This is the fixed foot of a floor-mounted robot arm. It carries the swing gearbox and houses the cable connections. 300 a year.

Datum: floor level on the swing axis, x forward, z up, in mm.
- Floor: eight M20 anchors at (±305, ±205) and (±240, ±252).
- Gearbox: 350 pilot on a face at z = 172; twelve M16 screws on a 290 circle.
- Cable tube on the axis: 150 flange, 8 thick, flush with that face; 110 spigot below it, 12 long. Cables pass up through it.
- Connector panel: 440 x 164, upright, centred at x = -497, z = 92, with eight M6 screws. The space behind it must be IP54; cables leave that space through a bought 147 x 58 entry frame.
- Stop post: 60 across, swings ±23° on a 20 pin along x at (-432, 0, 150).
- Load: 38 kN m tilting, 9.8 kN m about the axis. If the loaded arm runs into its stop at full speed, the stop post's head takes 150 kN along y, 292 above the floor; the post then bends and is renewed, the base is not.
- Room: 1,000 x 700 on the floor.

The base needs stiffness, a closed connector room and a hollow for cables. A sand casting in ductile iron gives all three in one piece, with one core and 1.2° of draft. A weldment would need many plates and sealed seams.

The deck under the gearbox is 44 mm thick, so the M16 threads, 30 deep, stay blind. The side walls are mostly 40 to 50 mm thick, and the foot is 40 mm high at the anchors. Tilting sideways with 38 kN m loads the outer anchors with 38,000 x 252 / 422,116 = 23 kN each; tilting diagonally, the worst one takes about 27 kN.

A cast floor, roof and 20 mm wall shut the connector room off from the open hollow. Above the roof the hollow runs back to x = -411, 6 mm past the room's inner end at x = -405. At its full width it would break into the room in two openings of about 60 x 18, and the room would not be IP54. Behind x = -385 it is therefore only 80 across, y = -40 to 40; that leaves 18 mm of iron beside it and still drains the stop post's pocket. The entry frame sits on that wall, facing the panel's window, so its screws can be reached from outside. The stop post stands in a pocket with sloping ends, which catch it at 23° either way. A run-in at full speed sets their length: if the block round the pocket ended at z = 182, the slopes would be 17 mm long, and the post would press on them with at least 150 x 142 / 48 = 444 kN. Even spread over the post's full 60 mm that is 435 N/mm², above the yield of the common ductile irons. The block therefore rises to z = 212; the slopes are 50 mm long and carry about 370 kN, or 125 N/mm² reckoned the same way. They are hollowed along their length to a radius of 31: the post is round, and on flat slopes it would bear on a line and dent the iron by about 1 mm. In the hollows it beds in by less than 0.1 mm.

Only the underside and the seats of gearbox and cable tube are milled; the rest is drilled or left as cast.

CAD program (FreeCAD, mm):

```python
"""Base."""

from math import acos, cos, radians, sin, tan
import FreeCAD as App
import Part
from FreeCAD import Vector

DRAFT = 1.2  # degrees, on sand castings
STOCK = 4  # on the machined faces of castings
PIN_GRIP = 0.03
PITCH = {3: 0.5, 4: 0.7, 5: 0.8, 6: 1, 8: 1.25, 10: 1.5, 12: 1.75, 16: 2, 20: 1.5, 24: 1.5}  # the last two are fine threads, for fittings
TAP_DRILL = {3: 2.5, 4: 3.3, 5: 4.2, 6: 5, 8: 6.8, 10: 8.5, 12: 10.2, 16: 14, 20: 18.5, 24: 22.5}
X, Y, Z = Vector(1, 0, 0), Vector(0, 1, 0), Vector(0, 0, 1)
SIDE = App.Placement(Vector(), App.Rotation(X, 90))  # a side view: x to the right, z up; its normal is -y


def facing(at, way, across=None):
    """A place at a point, with its z along a direction."""
    across = across or (Y if abs(way.x) > 0.9 else X)
    return App.Placement(Vector(*at), App.Rotation(across, way.cross(across), way, "ZXY"))


def pos(x, y, z):
    return App.Placement(Vector(x, y, z), App.Rotation())


def up(z):
    return pos(0, 0, z)


def polar(radius, angle):
    return radius * cos(radians(angle)), radius * sin(radians(angle))


def circle_of(diameter, count, start=0):
    return [polar(diameter / 2, start + 360 * k / count) for k in range(count)]


def spread(place, points):
    return [place * pos(u, v, 0) for u, v in points]


def outline(points, place=App.Placement()):
    """A polygon as a face; a third number on a point rounds that corner."""
    corners, edges = [], []
    for before, here, after in zip([points[-1], *points[:-1]], points, [*points[1:], points[0]]):
        p = Vector(*here[:2])
        a, b = (Vector(*before[:2]) - p).normalize(), (Vector(*after[:2]) - p).normalize()
        if len(here) > 2 and here[2]:
            half = acos(a.dot(b)) / 2
            corners.append((p + a * (here[2] / tan(half)), p + (a + b).normalize() * (here[2] / sin(half) - here[2]), p + b * (here[2] / tan(half))))
        else:
            corners.append((p,))
    for here, after in zip(corners, [*corners[1:], corners[0]]):
        if len(here) == 3:
            edges.append(Part.Arc(*here).toShape())
        edges.append(Part.LineSegment(here[-1], after[0]).toShape())
    return Part.Face(Part.Wire(edges)).transformed(place.toMatrix())


def inset(points, by):
    """The same polygon with every side moved inward."""
    hand = 1 if sum(a[0] * b[1] - b[0] * a[1] for a, b in zip(points, [*points[1:], points[0]])) > 0 else -1
    moved = []
    for before, here, after in zip([points[-1], *points[:-1]], points, [*points[1:], points[0]]):
        p = Vector(*here[:2])
        a, b = (p - Vector(*before[:2])).normalize(), (Vector(*after[:2]) - p).normalize()
        q = p + Z.cross(a + b) * (hand * by / (1 + a.dot(b)))
        moved.append((q.x, q.y, *(r - by * hand * (1 if a.cross(b).z > 0 else -1) for r in here[2:])))
    return moved


def slab(points, low, high, edge=0):
    """An outline drawn up from low to high, with draft from its foot and rounded top edges."""
    top = inset(points, (high - low) * tan(radians(DRAFT)))
    body = Part.makeLoft([outline(points, up(low)).OuterWire, outline(top, up(high)).OuterWire], True, True)
    if not edge:
        return body
    rims = [e for e in body.Edges if abs(e.CenterOfMass.z - high) < 0.01]
    return body.makeFillet(edge, rims)


def round_body(profile, place=App.Placement()):
    """A profile of (radius, z) swept round the z of a place."""
    return outline(profile, SIDE).revolve(Vector(), Z, 360).transformed(place.toMatrix())


def drum(diameter, height, at):
    """A round boss with draft; the diameter holds at its outer end."""
    return Part.makeCone(diameter / 2 + height * tan(radians(DRAFT)), diameter / 2, height, at)


def oblong(u0, u1, v0, v1, radius=0):
    return [(u, v, radius)[: 3 if radius else 2] for u, v in ((u0, v0), (u1, v0), (u1, v1), (u0, v1))]


def mirrored(half):
    """A whole outline from the half on one side of its first axis."""
    return [*half, *[(p[0], -p[1], *p[2:]) for p in half[::-1] if p[1]]]


def joined(parts):
    body = parts[0]
    for part in parts[1:]:
        body = body.fuse(part).removeSplitter()
    return body


def drilling(place, d, depth, thread=0, thread_depth=0, counter_d=0, counter_depth=0, above=0):
    """A hole that runs down the z of its place; above is how far a cast skin may rise over the place."""
    r = d / 2
    wall = [(0, -depth - r / tan(radians(59))), (r, -depth)]
    if thread:
        wall += [(r, -thread_depth), (thread / 2, -thread_depth)]
    if counter_d:
        wall += [(wall[-1][0], -counter_depth), (counter_d / 2, -counter_depth)]
    return round_body([*wall, (wall[-1][0], above + 0.1), (0, above + 0.1)], place)


def tapped(places, size, depth, above=0, spot_face=(0, 0)):
    return [drilling(p, TAP_DRILL[size], depth + 2 * PITCH[size], size, depth, *spot_face, above=above) for p in places]


def witness(*places):
    """Jig-drilled zero marks. Each axis has a pair, which tells the motor's turn after its encoder has lost count."""
    return [drilling(p, 4, 1.5, above=1) for p in places]


def seat(place, d, depth=0, lead=1, above=STOCK + 2):
    """A milled round face (no depth) or bore, with a lead-in at its mouth."""
    r, c = d / 2, lead if depth else 0
    mouth = [(r, -c), (r + c, 0)] if c else []
    return round_body([(0, -depth), (r, -depth), *mouth, (r + c, above), (0, above)], place)


SWING_CARRIER, SWING_CARRIER_BOLTS = 350, circle_of(290, 12, 15)
FOOT_HALF, FOOT_HEIGHT, BASE_HEIGHT = (343, 290), 40, 178
FOOT = mirrored([(343, 265), (318, 290), (-343, 290, 10)])
BASE_PLAN = mirrored([(344, 158, 12), (290, 158, 25), (170, 245, 25), (170, 291, 12), (-196, 291, 12), (-196, 215, 25), (-262, 165, 25), (-400, 165)])
BASE_ROOM = mirrored([(302, 112, 20), (128, 215, 30), (128, 250, 16), (-154, 250, 20), (-154, 190, 30), (-245, 124, 30), (-415, 124)])
BASE_ROOM_HEIGHT = 128
BASE_CROWN = [(0, 150), (284, 150), (283, 180), (253, 190), (252, 204), (246, 208), (0, 208)]
BOX_BACK, BOX_FRONT, BOX_HALF, BOX_HEIGHT, BOX_GAP = -497, -385, 240, 210, 80
SWING_SEAT = 172
ANCHORS = [(sx * x, sy * y) for sx in (1, -1) for sy in (1, -1) for x, y in ((305, 205), (240, 252))]  # for M20
FOOT_PINS = [(sx * 305, sy * 252) for sx in (1, -1) for sy in (1, -1)]
BASE_PADS = [(135, 62, FOOT_HALF[1] + 7, BASE_HEIGHT - 1, (81, 146)), (-445, 42, BOX_HALF + 6, 156, (66, 131)), (-176, 24, FOOT_HALF[1] + 4, BASE_HEIGHT - 7, ())]  # x, width, y, height, z of the threads
POST_PIVOT, POST_SWING = (-432, 0, 150), 23
STOP_PIN = (20, 120)
STOP_PAD_SEAT = pos(POST_PIVOT[0], 0, 114)
PANEL = facing((BOX_BACK, 0, 92), -X, -Y)
PANEL_WINDOW = (396, 120)
PANEL_CORNERS, WINDOW_DEPTH = (8, 12), 92  # corners: outside, window
BOX_WALL, BOX_THROAT, BOX_ROOF = (-335, -315), oblong(-106, 106, 32, 97, 8), 110
ENTRY = facing((BOX_WALL[0], 0, 64.5), -X)
ENTRY_CUTOUT = oblong(-56, 56, -18, 18, 6)
ENTRY_SCREWS = [(u, v) for u in (-65, 65) for v in (-16, 16)]
PANEL_SCREWS = [(u, v) for u in (-209, -70, 70, 209) for v in (-71, 71)]
TUBE_FLANGE = (150, 8)
TUBE_SCREWS = circle_of(131, 4, 45)
TUBE_SPIGOT = 12
TUBE_BORE = 100
DRAIN, DRAIN_RADIUS = facing((0, 287, 150), Y), 80  # the swing reducer's grease runs out from under its input
BOX_THREADS = [(-476, 160), (-443, 210)]
BASE_EARTHS = [facing((BOX_BACK + WINDOW_DEPTH, -148, z), -X) for z in (70, 125)]
TUBE_SEAL = (110, 130, 12)


def base_skin():
    parts = [
        slab(FOOT, -STOCK, FOOT_HEIGHT),
        slab(BASE_PLAN, -STOCK, BASE_HEIGHT, edge=5),
        round_body(BASE_CROWN),
        slab(oblong(BOX_BACK - 6, BOX_FRONT + 2, -BOX_GAP - 20, BOX_GAP + 20), -STOCK, BOX_HEIGHT + 2),  # its height gives the stop post's slopes their length
    ]
    for side in (1, -1):
        parts.append(slab(oblong(BOX_BACK - 14, BOX_FRONT, side * BOX_GAP, side * BOX_HALF, 10), -STOCK, BOX_HEIGHT, edge=4))
        for x, width, y, height, _ in BASE_PADS:
            parts.append(slab(oblong(x - width / 2, x + width / 2, side * (y - 30), side * y), -STOCK, height))
    parts.append(slab(oblong(-40, 28, -272, -235), 180, 226))  # block for the zero mark
    parts += [drum(44, 24, Vector(-275, side * 125, 170)) for side in (1, -1)]  # bosses for lifting eyes
    skin = joined(parts)
    skin = skin.cut(round_body([(0, SWING_SEAT + 3 + STOCK), (214, SWING_SEAT + 3 + STOCK), (217, 215), (0, 215)]))

    # the stop post swings between the sloping ends of its pocket; these are hollowed to a radius of 31, as the post is round
    def wide(z):
        return 30 / cos(radians(POST_SWING)) + (z - POST_PIVOT[2]) * tan(radians(POST_SWING)) + 0.3

    rows = [(STOP_PAD_SEAT.Base.z, 30.6, wide(166) - 4.2), (166, 31.7, wide(166) - 3), (214, 32.8, wide(214) - 6)]
    skin = skin.cut(Part.makeLoft([outline(oblong(POST_PIVOT[0] - a, POST_PIVOT[0] + a, -b, b, a - 1), up(z)).OuterWire for z, a, b in rows], True, True))
    for side in (1, -1):
        place = App.Placement(Vector(*POST_PIVOT), App.Rotation(X, side * POST_SWING)) * pos(0, side * 0.75, 0)
        skin = skin.cut(Part.makeCylinder(31, 90).transformed(place.toMatrix()))
    return skin.removeSplitter()


def base_room():
    room = slab(BASE_ROOM, -60, BASE_ROOM_HEIGHT, edge=7)
    room = room.cut(Part.makeBox(BOX_WALL[1] + 430, 280, BOX_ROOF + 70, Vector(-430, -140, -70)))
    for y in (40, -140):  # above the roof only a channel runs on, which drains the post's pocket and stays clear of the connector room
        room = room.cut(Part.makeBox(BOX_FRONT + 430, 100, 40, Vector(-430, y, BOX_ROOF - 10)))
    window = oblong(-PANEL_WINDOW[0] / 2, PANEL_WINDOW[0] / 2, -PANEL_WINDOW[1] / 2, PANEL_WINDOW[1] / 2, PANEL_CORNERS[1])
    bridge = [(66, PANEL_WINDOW[1] / 2), (56, 5, 10), (-56, 5, 10), (-66, PANEL_WINDOW[1] / 2)]
    return joined([
        room,
        outline(BOX_THROAT, facing((BOX_WALL[0], 0, 0), X)).extrude(X * (BOX_BACK + WINDOW_DEPTH - BOX_WALL[0])),
        outline(ENTRY_CUTOUT, ENTRY).extrude(X * (BOX_WALL[1] - BOX_WALL[0])),
        drum(TUBE_BORE, 150, Vector(0, 0, 100)),
        slab(oblong(280, 400, -27, 27), -60, 87),  # drain notch
        outline([*window[:3], *bridge, window[3]], PANEL).extrude(X * WINDOW_DEPTH),
        Part.makeBox(70, 540, 300, Vector(BOX_BACK - 70, -270, -60)),
    ])


BASE_SEATS = [
    Part.makeBox(900, 640, STOCK + 2, Vector(-528, -320, -STOCK - 2)),
    seat(up(SWING_SEAT + 3), 426),
    seat(up(SWING_SEAT + 3), SWING_CARRIER, 3),
    seat(up(SWING_SEAT), *TUBE_FLANGE),
    seat(up(SWING_SEAT - TUBE_FLANGE[1]), TUBE_SEAL[0], TUBE_SPIGOT + 1),
]
BASE_HOLES = [
    *[drilling(p, 24, FOOT_HEIGHT + STOCK + 1, counter_d=42, counter_depth=2) for p in spread(up(FOOT_HEIGHT), ANCHORS)],
    *[drilling(p, 14, FOOT_HEIGHT + STOCK + 1) for p in spread(up(FOOT_HEIGHT), FOOT_PINS)],
    *tapped(spread(up(SWING_SEAT), SWING_CARRIER_BOLTS), 16, 30),
    *tapped(spread(up(SWING_SEAT - TUBE_FLANGE[1]), TUBE_SCREWS), 6, 14),
    *tapped(spread(PANEL, PANEL_SCREWS), 6, 14),
    *tapped(BASE_EARTHS, 6, 16),
    *tapped(spread(ENTRY, ENTRY_SCREWS), 5, 11),
    *tapped([pos(-275, side * 125, 194) for side in (1, -1)], 16, 26),
    *tapped([pos(x, side * y, BOX_HEIGHT) for x, y in BOX_THREADS for side in (1, -1)], 12, 20, spot_face=(30, 1.5)),
    drilling(DRAIN, TAP_DRILL[24], DRAIN.Base.y - DRAIN_RADIUS, 24, 16, above=2),
    drilling(pos(0, DRAIN_RADIUS, SWING_SEAT), 14, 20),
    *witness(facing((0, -271, 216), -Y)),
    *tapped([facing((x, side * (y - 4), z), Y * side) for x, _, y, _, heights in BASE_PADS for z in heights for side in (1, -1)], 12, 20, above=4),
    drilling(facing((BOX_BACK, 0, POST_PIVOT[2]), -X), STOP_PIN[0] - PIN_GRIP, STOP_PIN[1] + 4),
    *tapped([STOP_PAD_SEAT], 8, 10),
]

base = base_skin().cut(base_room())
for milled in BASE_SEATS:
    base = base.cut(milled)
base = base.cut(BASE_HOLES).removeSplitter()

result = base
Part.show(result)
```
